A robot's front hood is a formed ASA sheet, 3.4 mm thick, that must show no fixings outside. This part ties its lower left area to the frame; three others hold the rest.

Datum: an M5 thread in the upright outer face of a steel frame tube, pointing outward.

- The tube is 30 mm high and ends 20 mm ahead of the thread.
- At the thread's height, the hood's inner face lies about 60 to 70 mm ahead of it. It leans back by some 12° and is slightly curved both ways.
- The hood reaches 69 mm outward from the tube's face. The screw is reached from the side, with the side cover off.
- Formed sheets differ by a few tenths of a millimetre, yet every hood must fit every frame.
- Load: 200 N from a person leaning on the hood. Hot sun.
- Needed: 120 a year.

One face must be flat for the tube and the other must follow a leaning, curved sheet. Printing gives that second face without a tool. ASA, the hood's own material, bonds well to it and grows with it in the sun.

The lug is an angle. An 8 mm tab, 44 mm high, lies on the tube and runs forward to the hood. There a 6 mm pad, 45 mm wide and 44 high, spreads along the sheet and is bonded to it. Over some 2,000 mm² of bond, 200 N is only 0.1 MPa, and nothing shows outside.

It is bonded while the hood sits on a jig of the frame, so the glue line takes up the sheet's differences. A pad right on the hood's nominal inner face would leave that line no room: a sheet 0.3 mm further in would push the lug off its place. So the whole pad stands back by 0.5 mm, which keeps the glue between 0.2 and 0.8 mm thick. The M5 screw has a 6 mm hole for what is left. Round that hole an 8.5 mm screw head finds only some 28 mm² of ASA; clamped with 1 kN that is 35 MPa, and in hot sun the plastic would creep and the screw come loose. So a washer 15 mm across goes under the head, and brings it down to 7 MPa. The sharp foremost corner, at the bottom, is cut back to a small land. The lug is printed lying on the tab's flat face, which comes out true for the tube.

The model, in build123d:

```python
"""Hood lug low left.

The origin is on the floor under the robot's middle; the robot faces -y, its left is +x, and z is up.
The frame's M5 thread is at (180, -370, 400) and points to +x.
"""

import math
from functools import cache
from build123d import *

BASE_END = 475  # half the length
BASE_SIDE = 316
SKIN = 3.4
GLUE = 0.5  # room for the glue between a lug's pad and the cover's nominal inner face
NOSE_Z = 262
BASE_ARCS = [(635, 35), (255, 55), (1100, 16)]  # radius and sweep of the side profile, from the nose over the deck
CROWN_R, CREASE_X, SEAM_X, SHOULDER_R = 1000, 227, 249, 92
FLANK_R, FLANK_Z = 1500, 410
CORNER_X, CORNER_Y = BASE_SIDE + 1 - SHOULDER_R, BASE_END - 125
SCOOP_R, SCOOP_Z = 400, 707
FORK_SLOT = 6.4
FORK_SIDE = 1
TUBE = 30
HALF = TUBE / 2
POST_X, POST_Y = 135, 130
UPPER_X = POST_X + TUBE
UPPER_Z = 400
LUG_SCREW_Y = 370
LUG_SCREW_Z = 610
X = Vector(1, 0, 0)
CUT, KEEP = Mode.SUBTRACT, Mode.INTERSECT


def block(x, y, z, mode=Mode.ADD):
    """A box over three ranges; a single number is a half width."""
    spans = [sorted(v) if isinstance(v, tuple) else (-v, v) for v in (x, y, z)]
    add(Solid.make_box(*(b - a for a, b in spans), Plane(tuple(a for a, _ in spans))), mode=mode)


def rods(d, starts, way, length, mode=Mode.ADD):
    add([Solid.make_cylinder(d / 2, length, Plane(Vector(p), z_dir=way)) for p in starts], mode=mode)


def holes(d, starts, way, depth):
    rods(d, starts, way, depth, CUT)


def base_line(inset=0):
    """Side profile on the centre plane, as (y, z)."""
    with BuildLine() as line:
        last = Line((-BASE_END + inset, 20), (-BASE_END + inset, NOSE_Z))
        for radius, angle in BASE_ARCS:
            last = JernArc(last @ 1, last % 1, radius - inset, -angle)
        left = 180 - sum(angle for _, angle in BASE_ARCS)
        last = JernArc(last @ 1, last % 1, (BASE_END - inset - (last @ 1).X) / (1 - math.cos(math.radians(left))), -left)
        Line(last @ 1, (BASE_END - inset, 20))
    return line.wire()


def crown_y(x, inset=0):
    return CROWN_R - BASE_END - math.sqrt((CROWN_R - inset) ** 2 - x * x)


def base_section(inset):
    """Plan of the nose: crown, crease, margin of the hood and shoulder."""
    crease = Vector(CREASE_X, crown_y(CREASE_X))
    seam = Vector(SEAM_X, -CORNER_Y - math.sqrt(SHOULDER_R**2 - (SEAM_X - CORNER_X) ** 2))
    with BuildSketch() as section:
        with BuildLine():
            ThreePointArc((-crease.X, crease.Y), (0, -BASE_END), crease)
            margin = Line(crease, seam)
            shoulder = RadiusArc(seam, (CORNER_X + SHOULDER_R, -CORNER_Y), -SHOULDER_R)
            side = Line(shoulder @ 1, shoulder @ 1 + (0, 30))
            mirror([margin, shoulder, side], Plane.YZ)
            Line(side @ 1, (-(side @ 1).X, (side @ 1).Y))
        make_face()
        if inset:
            offset(amount=-inset, kind=Kind.INTERSECTION)
    return section.sketch


@cache
def base_body(inset=0):
    """The base as one solid, or the room that lies inset inside it."""
    with BuildPart() as body:
        sweep(Pos(0, 0, 20) * base_section(inset), path=Plane.YZ * base_line())
        with BuildSketch(Plane.YZ):
            with BuildLine():
                core = base_line(135)
                add(core)
                Line(core @ 0, core @ 1)
            make_face()
        extrude(amount=BASE_SIDE + 1 - inset, both=True)
        with BuildSketch(Plane.XZ):  # flanks, leaning in toward the deck
            with BuildLine():
                low = Line((BASE_SIDE - inset, 0), (BASE_SIDE - inset, FLANK_Z))
                flank = JernArc(low @ 1, (0, 1), FLANK_R - inset, 16)
                mirror([low, flank], Plane.YZ)
                for end in (low @ 0, flank @ 1):
                    Line(end, (-end.X, end.Y))
            make_face()
        extrude(amount=600, both=True, mode=KEEP)
        with BuildSketch(Plane.XZ):  # shallow hollow along the top
            with BuildLine():
                scoop = CenterArc((0, SCOOP_Z + SCOOP_R), SCOOP_R + inset, 240, 60)
                Line(scoop @ 0, scoop @ 1)
            make_face()
        extrude(amount=400, both=True, mode=CUT)
    return body.part


def handed(part, side):
    return part if side > 0 else mirror(part, Plane.YZ)


def make_cover_lug(end, high, side):  # bonded inside the hood (end -1), or the robot's rear cover, the hatch (end 1), while that sits on a jig of the frame
    x, y, z = (POST_X + HALF, POST_Y, LUG_SCREW_Z) if high else (UPPER_X + HALF, LUG_SCREW_Y, UPPER_Z)
    x += FORK_SIDE * (end > 0)
    with BuildPart() as lug:
        if high:
            block((x, x + 45), (end * (y - 22), end * (y + 22)), (z, 800))
        else:
            block((x, x + 45), (end * y, end * 500), (z - 22, z + 22))
        add(base_body(SKIN + GLUE + 6), mode=CUT)
        if high:
            block((x, x + 8), (end * (y - 22), end * (y + 22)), (z - 12, 800))
        else:
            block((x, x + 8), (end * (y - 12), end * 500), (z - 22, z + 22))
        add(base_body(SKIN + GLUE), mode=KEEP)
        tip = lug.part.bounding_box()
        land = (500, (0, tip.max.Z - 0.6)) if high else (max(-tip.min.Y, tip.max.Y) - 0.6, 800)
        block(500, *land, KEEP)  # a land on the sharp corner
        if end < 0:
            holes(6, [(x, -y, z)], X, 8)  # for an M5 screw with a washer 15 across under its head
        else:
            with BuildSketch(Plane.YZ.offset(x)):
                mouth, half = y - (22 if high else 12), FORK_SLOT / 2
                with Locations((y, z)):
                    Circle(half)
                Polygon((y, z + half), (mouth + 5, z + half), (mouth, z + half + 3), (mouth, z - half - 3), (mouth + 5, z - half), (y, z - half), align=None)
            extrude(amount=8, mode=CUT)
    return handed(lug.part, side)


COVER_LUGS = {f"{cover} lug {height} {hand}": (end, height == "high", side) for cover, end in (("Hood", -1), ("Hatch", 1)) for height in ("low", "high") for hand, side in (("left", 1), ("right", -1))}

result = make_cover_lug(*COVER_LUGS['Hood lug low left'])
```
